A benchtop etcher for circuit boards is worked from a hinged door in its front; 60 are built a year.

- Close an opening 266 x 152 mm, corner radius 11, flush with the pane's front. Positions run right and up from its lower left corner.
- Two hinges in front, pin at 0.5, swing it 180°. Leaves 1.2 thick; M3 countersunk heads 6.7 across, at 12 and heights 22.5, 57.5, 93.5, 128.5.
- Rocker cut-out 22.2 x 30.2 high at (64, 75). Its snaps grip 2.5, including a 0.5 label film.
- 22 mm buttons at 125, 165, 205, height 75.
- 8 mm lamps at (64, 106), and at 145, 165, 185, 205, height 121.
- A grip in front and a 1.2 mm strike behind share such M3 screws at (256, 73.5) and (256, 104.5). The catch pulls 40 N.
- Bonded behind: PVC box 60 x 60 at (67, 69), PVC clip block 14 x 20 at (17, 37).
- Wet gloves bring ferric chloride.

Ferric chloride attacks steel and aluminium, and a PVC box and block must bond to the back. I therefore rout the door from rigid PVC sheet, here clear and 5 mm thick. At 264 x 150 mm it has 1 mm of gap all round.

The rocker's snaps grip only 2.5 mm. A pocket 30.2 x 38.2 mm and 3 mm deep in the back leaves 2 mm there, and the film adds 0.5 mm. The rest keeps its full thickness. Between the 22.3 mm button holes 17.7 mm of sheet remains.

The countersunk heads are deeper than the 1.2 mm leaves and strike. Where they come through they are still 6.7 − 2 × 1.2 = 4.3 mm across, so their holes in the door are 4.5 mm instead of the usual 3.4 mm for M3.

Grip and strike share two of these holes. The hand then pulls right at the catch, and its 40 N hardly bend the door.

CAD program (build123d, mm):

```python
"""Door, seen from the front. x runs right and y up from the machine's lower left corner; the opening's lower left corner,
from which the brief measures, lies at (51, 59). z = 0 is the door's back."""

from build123d import *

CUT = Mode.SUBTRACT
THIN = 5
CORNER = 3
CLEARANCE = {3: 3.4, 4: 4.5, 5: 5.5, 6: 6.6, 8: 8.5}
DOOR_GRIP_X = 307
DOOR = (52, 316, 60, 210)
DOOR_R = 10
HINGE_X = 51.5
HINGE_Z = (99, 170)
HINGE_HOLE_X, HINGE_HOLE_Z = 11.5, 17.5
CONTROL_Z = 134
ROCKER_X = 115
ROCKER_CUT = (22.2, 30.2)
ROCKER_LAND = 2
BUTTON_X = (176, 216, 256)
BUTTON_HOLE = 22.3
LAMPS, LAMP_HOLE = [(ROCKER_X, 165)] + [(196 + 20 * k, 180) for k in range(4)], 8.2
CATCH_Z = 148
STRIKE_HOLES = 31


def span(u0, u1, v0, v1, r=0, grow=0, mode=Mode.ADD):
    """A rectangle between four edges, in the open sketch."""
    w, h = u1 - u0 + 2 * grow, v1 - v0 + 2 * grow
    with Locations(((u0 + u1) / 2, (v0 + v1) / 2)):
        RectangleRounded(w, h, r + grow, mode=mode) if r else Rectangle(w, h, mode=mode)


def holes(d, *places):
    """Round holes in the open sketch."""
    with Locations(*places):
        Circle(d / 2, mode=CUT)


def row(middle, pitch, count):
    return [middle + (k - (count - 1) / 2) * pitch for k in range(count)]


def hinge_screws(side):
    return [(HINGE_X + side * HINGE_HOLE_X, z + s * HINGE_HOLE_Z) for z in HINGE_Z for s in (-1, 1)]


def control_holes(ease=0):
    holes(BUTTON_HOLE, *[(x, CONTROL_Z) for x in BUTTON_X])  # IEC 60947-5-1, 22 mm
    holes(LAMP_HOLE, *LAMPS)
    with Locations((ROCKER_X, CONTROL_Z)):
        RectangleRounded(ROCKER_CUT[0] + ease, ROCKER_CUT[1] + ease, 1, mode=CUT)


with BuildPart() as door:
    with BuildSketch():
        span(*DOOR, DOOR_R)
        control_holes()
        holes(CLEARANCE[4], *hinge_screws(1), *[(DOOR_GRIP_X, z) for z in row(CATCH_Z, STRIKE_HOLES, 2)])  # clear the cones of the M3 heads
    extrude(amount=THIN)
    with BuildSketch():  # thinned for the rocker's snaps
        with Locations((ROCKER_X, CONTROL_Z)):
            RectangleRounded(ROCKER_CUT[0] + 8, ROCKER_CUT[1] + 8, CORNER)
    extrude(amount=THIN - ROCKER_LAND, mode=CUT)

result = door.part
```
